Central body of a folding spraying quadcopter. Datum: body centre, in the plane of the arms, with the nose toward -Y.
- Holds four arm tubes, 40 mm outside, lying at 45°, 135°, 225° and 315°. Each may reach in to 74 mm from the centre and may be drilled. A rubber collar round each tube seals the mouth of its socket.
- Each arm lifts up to 160 N, 681 mm from the centre.
- Four leg plates bolt up against a flat underside 42 mm below datum. Each has 4.5 mm holes 88 and 128 mm out on an arm's line, and one at (±98, ±38).
- A power board, 112 x 132 mm, sits inside on four M3 points at (±22, ±60), its underside 31 mm below datum. Its corners are cut back to 65.5 mm from the centre on the arms' lines, and its sides are notched at the grommets at (±51, 0).
- Cables enter from below through four 24 mm grommets at (±51, 0) and (±84, 8).
- A camera 90 mm wide goes on the nose, a lamp window in the tail, and a sealed cover on top. The camera takes two M3 screws 44 mm apart, 4 mm above datum, with its cable midway between them.
- The folded arms leave a 380 mm square round the centre.
- Outdoors, 10 to 50 °C, sprayed and hosed. 2,000 a year.

The body has to carry four bending arms and keep water out. One moulding does both, and 2,000 a year pays for a tool with four side slides. Glass-filled nylon gives the stiffness.

Each tube is gripped over 82 mm. The moment about the middle of that grip is 160 N x 0.566 m = 91 N m, so the edge pressure is 6 x 91,000 / (82² x 40), about 2 MPa, which is low for this nylon. The sockets are bored to 40.25 mm after moulding, because shrinkage would spoil a long moulded fit.

Bolt holes run from above each socket down through the floor on the leg plates' pattern, so one pair of bolts can hold arm and leg. A rectangular wall, 2.6 mm thick at its top edge, ties the sockets' inner ends together round the power board. Pockets under the sockets leave ribs in place of thick nylon. The outer wall is 3 mm, and the nose has a flat about 106 mm wide for the camera.

The model, in FreeCAD:

```python
"""Body."""

import math
import FreeCAD as App
import Part
from FreeCAD import Vector

ARM_ANGLES = (225, 315, 45, 135)
TUBE_D = 40
TUBE_SEAT_D = 40.25
BODY_HALF = [(56, -165), (136, -85), (118, 0), (136, 85), (56, 165)]
BODY_END = BODY_HALF[-1][1]
BODY_FACE = sum(BODY_HALF[-1]) / math.sqrt(2)
BODY_CORNER = 7
RIM_Z, CHINE_Z, FLOOR_Z = 28, -25, -42
BODY_WALL, BODY_DRAFT, CHINE = 3, 1.5, 15
SOCKET_R, SOCKET_FROM = 23, 70
WELL_X, WELL_Y, WELL_TOP, WELL_T = 67, 70, 20, 2.6  # the wall that ties the four arm sockets together
ROOT_BOLTS, ROOT_BOLT_Z = (88, 128), 25
CANOPY_SCREWS = [(side * x, y) for x, y in ((70, -132), (119, -61), (119, 61), (66, 135)) for side in (1, -1)]
TAIL_WINDOW = [(-9, 8), (9, 8), (15.3, RIM_Z + 1), (-15.3, RIM_Z + 1)]
CAMERA_Z, CAMERA_SCREW_X = 4, 22
POSTS = [(x, y) for x in (-22, 22) for y in (-60, 60)]
BOARD_Z = -31
GROMMETS = [(51, 0), (-51, 0), (84, 8), (-84, 8)]  # battery leads, then the tank's and the mast's cables
GROMMET_HOLE = 24
LEG_PLATE_SCREW = (98, 38)
ORIGIN = Vector(0, 0, 0)
X = Vector(1, 0, 0)
Z = Vector(0, 0, 1)
DOWN = Vector(0, 0, -1)


def both_sides(half, r=0):
    return [(x, y, r) for x, y in half] + [(-x, y, r) for x, y in half[::-1]]


def oblong(x0, x1, y0, y1, r=0):
    return [(x0, y0, r), (x1, y0, r), (x1, y1, r), (x0, y1, r)]


def inset(points, d):
    """The polygon (x, y, corner radius) with every side moved inward by d."""
    spots = [Vector(p[0], p[1], 0) for p in points]
    hand = math.copysign(1, sum(a.cross(b).z for a, b in zip(spots, spots[1:] + spots[:1])))
    moved = []
    for k, p in enumerate(points):
        a = (spots[k] - spots[k - 1]).normalize()
        b = (spots[(k + 1) % len(spots)] - spots[k]).normalize()
        q = spots[k] + Z.cross(a + b) * (hand * d / (1 + a.dot(b)))
        r = p[2]
        moved.append((q.x, q.y, r and max(r - d * math.copysign(1, hand * a.cross(b).z), min(r, 1) / 2)))
    return moved


def outline(points, z):
    """The closed wire at height z, with its corners rounded."""
    spots = [Vector(p[0], p[1], z) for p in points]
    corners = []
    for k, p in enumerate(points):
        r = p[2] if len(p) > 2 else 0
        spot = spots[k]
        if not r:
            corners.append((spot, None, spot))
            continue
        a = (spots[k - 1] - spot).normalize()
        b = (spots[(k + 1) % len(spots)] - spot).normalize()
        half = a.getAngle(b) / 2
        reach = r / math.tan(half)
        middle = spot + (a + b).normalize() * (r / math.sin(half) - r)
        corners.append((spot + a * reach, middle, spot + b * reach))
    edges = []
    for k, (start, middle, end) in enumerate(corners):
        if middle is not None:
            edges.append(Part.Arc(start, middle, end).toShape())
        edges.append(Part.LineSegment(end, corners[(k + 1) % len(corners)][0]).toShape())
    return Part.Wire(edges)


def stack(points, levels):
    """The outline carried through levels of (height, inset)."""
    return Part.makeLoft([outline(inset(points, d), z) for z, d in levels], True, True)


def pad(points, z0, z1, draft=0):
    if draft:
        return stack(points, [(z0, 0), (z1, abs(z1 - z0) * math.tan(math.radians(draft)))])
    return Part.Face(outline(points, z0)).extrude(Vector(0, 0, z1 - z0))


def rod(d, at, way, length, draft):
    return Part.makeCone(d / 2, d / 2 - length * math.tan(math.radians(draft)), length, Vector(at), way)


def hole(at, way, d, depth):
    return Part.makeCylinder(d / 2, depth, Vector(at), Vector(way))


def trim(shape, at, way):
    """Takes off all that lies beyond the plane."""
    beyond = Part.makeBox(400, 400, 400, Vector(-200, -200, 0))
    beyond.Placement = App.Placement(at, App.Rotation(Z, way))
    return shape.cut(beyond)


def polar(r, angle):
    return r * math.cos(math.radians(angle)), r * math.sin(math.radians(angle))


END_WALL = App.Placement(Vector(0, -BODY_END, RIM_Z), App.Rotation(X, 90 + BODY_DRAFT))
NOSE_WALL = END_WALL * App.Placement(Vector(0, CAMERA_Z - RIM_Z, 0), App.Rotation())
TAIL_WALL = App.Placement(ORIGIN, App.Rotation(Z, 180)) * END_WALL * App.Placement(Vector(0, -RIM_Z, 0), App.Rotation())
BODY_PLAN = both_sides(BODY_HALF, BODY_CORNER)
BODY_HOLES = ([hole((*polar(BODY_FACE + 1, a), 0), (*polar(-1, a), 0), TUBE_SEAT_D, BODY_FACE + 2 - SOCKET_FROM) for a in ARM_ANGLES]
              + [hole((*polar(r, a), FLOOR_Z), Z, 4.5, 26) for a in ARM_ANGLES for r in ROOT_BOLTS]
              + [hole((*polar(r, a), ROOT_BOLT_Z), DOWN, 4.5, 8) for a in ARM_ANGLES for r in ROOT_BOLTS]
              + [hole(NOSE_WALL.multVec(Vector(x, 0, 1)), NOSE_WALL.Rotation.multVec(DOWN), d, 7)
                 for x, d in ((-CAMERA_SCREW_X, 3.4), (0, 9), (CAMERA_SCREW_X, 3.4))])


def hull(wall):
    lean = (RIM_Z - CHINE_Z) * math.tan(math.radians(BODY_DRAFT))
    return stack(BODY_PLAN, [(RIM_Z, wall), (CHINE_Z + wall / 3, lean + wall), (FLOOR_Z + wall, CHINE + wall / 2)])


def arm_tunnel():
    x = SOCKET_FROM - 2
    sides = Part.makePolygon([Vector(x, SOCKET_R, 0), Vector(x, SOCKET_R + 0.7, FLOOR_Z),
                              Vector(x, -SOCKET_R - 0.7, FLOOR_Z), Vector(x, -SOCKET_R, 0)])
    arch = Part.Arc(Vector(x, -SOCKET_R, 0), Vector(x, 0, SOCKET_R), Vector(x, SOCKET_R, 0)).toShape()
    tunnel = Part.Face(Part.Wire(sides.Edges + [arch])).extrude(X * BODY_FACE)
    tunnel = trim(tunnel, Vector(SOCKET_FROM + 1, 0, 0), Vector(-1, 0, 0.015))
    return tunnel.fuse([rod(10, (r, 0, ROOT_BOLT_Z), DOWN, 5, -2) for r in ROOT_BOLTS]).removeSplitter()


def tunnel_coring():
    """Ribbed pockets under an arm socket."""
    spans = ((SOCKET_FROM + 3, ROOT_BOLTS[0] - 1), (ROOT_BOLTS[0] + 1, 107), (109, ROOT_BOLTS[1] - 1), (ROOT_BOLTS[1] + 1, 152))
    pockets = Part.makeCompound([pad(oblong(x0, x1, -21.2, 21.2), FLOOR_Z - 1, -6, 0.7) for x0, x1 in spans])
    socket = Part.makeCylinder(SOCKET_R, 100, Vector(SOCKET_FROM, 0, 0), X)
    # the quarter turn puts each cone's seam inside the rib
    bosses = [rod(9, (x, 0, FLOOR_Z - 2), Z, 30, -0.7).rotated(Vector(x, 0, 0), Z, 90) for x in ROOT_BOLTS]
    return pockets.cut([socket] + bosses)


def body_moulding():
    floor, plan = FLOOR_Z + BODY_WALL, oblong(-WELL_X, WELL_X, -WELL_Y, WELL_Y)

    # between the sockets' ends and the well
    gussets = []
    for a in ARM_ANGLES:
        gusset = pad(oblong(SOCKET_FROM + 0.5, SOCKET_FROM + 7.5, -30, 30), FLOOR_Z, 8, 1).rotated(ORIGIN, Z, a)
        gussets.append(gusset.common(pad(plan, FLOOR_Z, WELL_TOP)))

    well = pad(inset(plan, -WELL_T / 2), WELL_TOP, FLOOR_Z, -0.55)
    well = well.cut(pad(inset(plan, WELL_T / 2), WELL_TOP, FLOOR_Z, 0.55))
    well = well.fuse(gussets).removeSplitter()

    inner = [rod(9.4, (x, y, RIM_Z), DOWN, RIM_Z - FLOOR_Z, -0.6) for x, y in CANOPY_SCREWS]
    for side in (1, -1):  # floor ribs
        inner.append(pad(oblong(-100, 100, side * 132 - 1.3, side * 132 + 1.3), FLOOR_Z, -20, 1))
        inner.append(pad(oblong(-66, 66, side * 98 - 1.3, side * 98 + 1.3), FLOOR_Z, -20, 1))
        inner.append(pad(oblong(-1.3, 1.3, *sorted((side * WELL_Y, side * 170))), FLOOR_Z, -22, 1))
    tunnel = arm_tunnel()
    inner += [tunnel.rotated(ORIGIN, Z, a) for a in ARM_ANGLES]
    inner = well.fuse(inner).removeSplitter().common(hull(1.5))

    body = hull(0).cut(hull(BODY_WALL)).fuse(inner).removeSplitter()
    coring = tunnel_coring()
    lead_ins = [Part.makeCone(TUBE_D / 2 + 0.7, TUBE_D / 2 - 0.5, 4.5, Vector(*polar(BODY_FACE + 0.1, a), 0), Vector(*polar(-1, a), 0))
                for a in ARM_ANGLES]
    body = body.cut([coring.rotated(ORIGIN, Z, a) for a in ARM_ANGLES] + lead_ins)

    posts = [rod(9, (x, y, floor - 1), Z, BOARD_Z - floor + 1, 1) for x, y in POSTS]
    fins = []
    for side in (1, -1):
        y = side * (BODY_END - 5.6)
        for i in range(-4, 5):
            fins.append(pad(oblong(9 * i - 1.2, 9 * i + 1.2, y - 2.5, y + 2.5), CHINE_Z - 2, CHINE_Z - 10, 1))
    body = body.fuse(posts + fins).removeSplitter()

    window = pad(TAIL_WINDOW, -5, 2).transformed(TAIL_WALL.toMatrix())
    body = body.cut([Part.makeCone(3.2, 2.6, RIM_Z - 12 - FLOOR_Z, Vector(x, y, FLOOR_Z)) for x, y in CANOPY_SCREWS] + [window])
    return body.cut([hole((x, y, RIM_Z), DOWN, 4, 9.5) for x, y in CANOPY_SCREWS]
                    + [hole((x, y, BOARD_Z), DOWN, 4, 8) for x, y in POSTS]
                    + [hole((i * LEG_PLATE_SCREW[0], j * LEG_PLATE_SCREW[1], FLOOR_Z), Z, 4.5, 4) for i in (1, -1) for j in (1, -1)]
                    + [hole((x, y, FLOOR_Z), Z, GROMMET_HOLE, 4) for x, y in GROMMETS])


def make_body():
    return body_moulding().cut(BODY_HOLES).removeSplitter()


result = make_body()
Part.show(result)
```
